This part carries the front of a humanoid robot's ankle on the base's top plate and takes the full torque of the sideways-tilting drive, whose axis runs fore and aft 78 mm above the plate. The drive's flat output face meets the part's rear face with a 30 mm spigot, 2.5 mm high, and eight M6 threads on a 68 mm circle, the first 22.5° from the horizontal, whose screws are cut to clamp 8 mm; the 12 mm top plate has four 9 mm holes in line under the part, 20 and 56 mm to each side of the axis, for M8 x 25 screws from below. The column's 6 mm cable comes from the front and passes through the part into the drive's hollow middle. The drive peaks at 484 N m, fore-and-aft leaning adds 3.2 kN up or down, and 100 are needed a year.

The torque enters on a 68 mm circle and leaves through four screws in a row, so the part is an upright plate: a 45 mm radius round the drive, with straight flanks down to a base 140 mm wide. Taken about the middle of the row, 484 N m puts 484,000 x 56 / 7,072 = 3.8 kN on each outer M8, which is why the base spreads so far.

I mill it from 7075 plate, 14 mm thick. That leaves 3 mm beside each M8 thread in the lower edge. The threads are drilled 18 mm deep for 13 mm of engagement. The drive's screws need only 8 mm under their heads, so these sink 6 mm into the front face. The 30 mm bore goes right through to let the cable pass, and centres the part on the spigot. All features are reached from the two faces and the lower edge.

CAD program (FreeCAD, mm):

```python
"""Front foot."""

import math
import FreeCAD as App
import Part
from FreeCAD import Vector

ROLL_Z = 290
ROLL_FACE = 70
X, Z = Vector(1, 0, 0), Vector(0, 0, 1)

CLEAR = {2: 2.4, 2.5: 2.9, 3: 3.4, 4: 4.5, 5: 5.5, 6: 6.6, 8: 9}
SINK = {2: 4.4, 2.5: 5.2, 3: 6.2, 4: 7.8, 5: 9.5, 6: 11, 8: 14.5}
PITCH = {2: 0.4, 2.5: 0.45, 3: 0.5, 4: 0.7, 5: 0.8, 6: 1, 8: 1.25}


def tap_depth(m, engaged):
    """How deep a blind hole is drilled for a screw that goes in so far."""
    return math.ceil(engaged + 3.5 * PITCH[m])


PILOT_D = 30        # the output's spigot
OUTPUT_PCD = 68     # next link, flange and bearing to the torque sensor
OUTPUT_M = 6
OUTPUT_COUNT = 8
OUTPUT_START = 22.5
GRIP = 8            # of the next link, under the output screws' heads

TOP_PLATE_Z = 212
FOOT_T = 14
FOOT_R = 45
FOOT_HALF = 70
FOOT_SCREW_Y = (20, 56)
FOOT_X = -ROLL_FACE - FOOT_T / 2


def foot_outline(x):
    drop = TOP_PLATE_Z - ROLL_Z
    lean = math.atan2(drop + 16, FOOT_HALF) + math.acos(FOOT_R / math.hypot(FOOT_HALF, drop + 16))
    y, z = FOOT_R * math.cos(lean), FOOT_R * math.sin(lean)
    arc = Part.Arc(Vector(x, y, z), Vector(x, 0, FOOT_R), Vector(x, -y, z)).toShape()
    sides = Part.makePolygon([
        Vector(x, -y, z),
        Vector(x, -FOOT_HALF, drop + 16),
        Vector(x, -FOOT_HALF, drop),
        Vector(x, FOOT_HALF, drop),
        Vector(x, FOOT_HALF, drop + 16),
        Vector(x, y, z),
    ])
    return Part.Face(Part.Wire([arc] + sides.Edges))


def foot_holes():
    """The pilot bore and the screw holes of a plate that a module drives."""
    front = -ROLL_FACE - FOOT_T
    holes = [Part.makeCylinder(PILOT_D / 2, FOOT_T, Vector(front, 0, 0), X)]
    for k in range(OUTPUT_COUNT):
        t = math.radians(OUTPUT_START + 360 * k / OUTPUT_COUNT)
        at = Vector(front, OUTPUT_PCD / 2 * math.sin(t), OUTPUT_PCD / 2 * math.cos(t))
        holes.append(Part.makeCylinder(CLEAR[OUTPUT_M] / 2, FOOT_T, at, X))
        holes.append(Part.makeCylinder(SINK[OUTPUT_M] / 2, FOOT_T - GRIP, at, X))
    return holes


def foot_seats(x, z):
    return [Vector(x, s * y, z) for y in FOOT_SCREW_Y for s in (1, -1)]


foot = foot_outline(FOOT_X - FOOT_T / 2).extrude(X * FOOT_T)
for hole in foot_holes():
    foot = foot.cut(hole)
for seat in foot_seats(FOOT_X, TOP_PLATE_Z - ROLL_Z):
    foot = foot.cut(Part.makeCylinder(8 / 2, tap_depth(8, 13), seat, Z))

result = foot.removeSplitter()
Part.show(result)
```
